We need the deck that takes the upper half of a mobile robot, with its payload, and passes the weight to the walls below. Positions are from the robot's middle; the plate's underside is at height 142 mm.

- Weight from above: 130 kg, doubled over bumps, shared by four supports.
- Supports are held by M5 screws from above at (±60, ±135), (±140, ±135), (±18, ±241) and (±40, ±241).
- Below: 10 mm walls at x −95 and 105 with M5 threads at y 0, ±150, ±235; more threads at (−130, ±184), (126, 0) and (150, 0).
- Supports lie flat on top, so no head may stand proud.
- Two cable tubes with 54 mm spigots at (5, ±70).
- Drive wheels: inner faces at y ±194, reaching back to x −144 at this height.
- A rocking beam begins at x 168; fixed covers begin at y ±252 and, ahead of the plate, at x −161.
- Indoor use, 60 a year.

Screws go into this plate from above and through it from above, so it needs both threads and countersinks. I cut it from 8 mm 6061-T6: that gives M5 threads 1.6 diameters of length and still takes a flush head. It is laser-cut, then tapped and countersunk in a jig, and anodised.

The inner supports cross both walls and help to carry their load over to them. The outer ones stand between the walls, where the plate must bend. A quarter of the doubled load, 640 N in the middle of a 190 mm span, gives 30 N m; over a 100 mm strip that is 28 MPa.

The outline is 325 x 502 mm. Ahead of x −141 it narrows to 385 mm and passes between the wheels with 1.5 mm each side. This nose puts 20 mm of metal in front of the foremost support screws. The rear edge stops 3 mm short of the beam. The tube holes are 54.5 mm.

The model, in CadQuery:

```python
"""Bridge plate. z = 0 is its underside, at height 142 in the robot."""

import math
import cadquery as cq

SIDES = (-1, 1)  # near and far, or front and rear
CLEAR = {3: 3.4, 4: 4.5, 5: 5.5, 6: 6.6}
COUNTERSINK = {4: 9.2, 5: 11.4}
EDGE_BREAK = 0.3  # on the edges of the outline and the tube holes
PROFILE = 20
DOOR_POST_XS = (-95, 105)
POST_L = 95
CROSS_X = 140
FLOOR_Z, FLOOR_T = 22, 5
BASE = FLOOR_Z + FLOOR_T
DECK = BASE + POST_L + PROFILE
BRIDGE_T, BRIDGE_FRONT, BRIDGE_REAR, BRIDGE_Y = 8, -160, 165, 251
LONG_SPACER_Y = 135
LONG_SPACER_FIX = 60
SHORT_SPACER_Y = 241
SHORT_SPACER_FIX = 18
SHORT_SPACER_BOLT = 40
DUCT_Y = 70
DUCT_HOLE = 54.5
AXLE_X = -195
WHEEL_D = 160
WHEEL_Y = 194
AXLE_Z = WHEEL_D / 2
WHEEL_GAP = (1.5, 3)
BRACKET_Y = 178
BRACKET_T = 12
BRACKET_TOP_X = -130
BULKHEAD_EDGE_YS = (-235, -150, 0, 150, 235)
KEEL_TOP_XS = (126, 150)
DOOR_X = 5


def grid(dx, dy, at=(0, 0)):
    return [(at[0] + i * dx / 2, at[1] + j * dy / 2) for i in SIDES for j in SIDES]


BRACKET_MID = BRACKET_Y + BRACKET_T / 2
BULKHEAD_EDGES = [(x, y) for x in DOOR_POST_XS for y in BULKHEAD_EDGE_YS]
BRIDGE_SCREWS = BULKHEAD_EDGES + [(BRACKET_TOP_X, s * BRACKET_MID) for s in SIDES] + [(x, 0) for x in KEEL_TOP_XS]
SPACER_SCREWS = grid(2 * LONG_SPACER_FIX, 2 * LONG_SPACER_Y) + grid(2 * SHORT_SPACER_FIX, 2 * SHORT_SPACER_Y)
LONG_BOLTS, SHORT_BOLTS = grid(2 * CROSS_X, 2 * LONG_SPACER_Y), grid(2 * SHORT_SPACER_BOLT, 2 * SHORT_SPACER_Y)
DUCTS = [(DOOR_X, s * DUCT_Y) for s in SIDES]
WELL_Y = WHEEL_Y - WHEEL_GAP[0]


def wheel_chord(z):
    """Half the length of the opening that a drive wheel needs at that height."""
    return math.ceil(math.sqrt((WHEEL_D / 2) ** 2 - (z - AXLE_Z) ** 2)) + WHEEL_GAP[1]


well = AXLE_X + wheel_chord(DECK)
side = [(BRIDGE_FRONT, WELL_Y), (well, WELL_Y), (well, BRIDGE_Y), (BRIDGE_REAR, BRIDGE_Y)]
plate = (
    cq.Workplane("XY")
    .polyline(side + [(x, -y) for x, y in side[::-1]])
    .close()
    .extrude(BRIDGE_T)
    .edges("|Z")
    .fillet(4)
    .faces(">Z")
    .workplane(origin=(0, 0, 0))
    .pushPoints(DUCTS)
    .hole(DUCT_HOLE)
    .faces("|Z")
    .edges()
    .chamfer(EDGE_BREAK)
)
plate = (
    plate.faces(">Z")
    .workplane(origin=(0, 0, 0))
    .pushPoints(BRIDGE_SCREWS)
    .cskHole(CLEAR[5], COUNTERSINK[5], 90)
    .faces(">Z")
    .workplane(origin=(0, 0, 0))
    .pushPoints(SPACER_SCREWS + LONG_BOLTS + SHORT_BOLTS)
    .hole(5)
)

result = plate
```
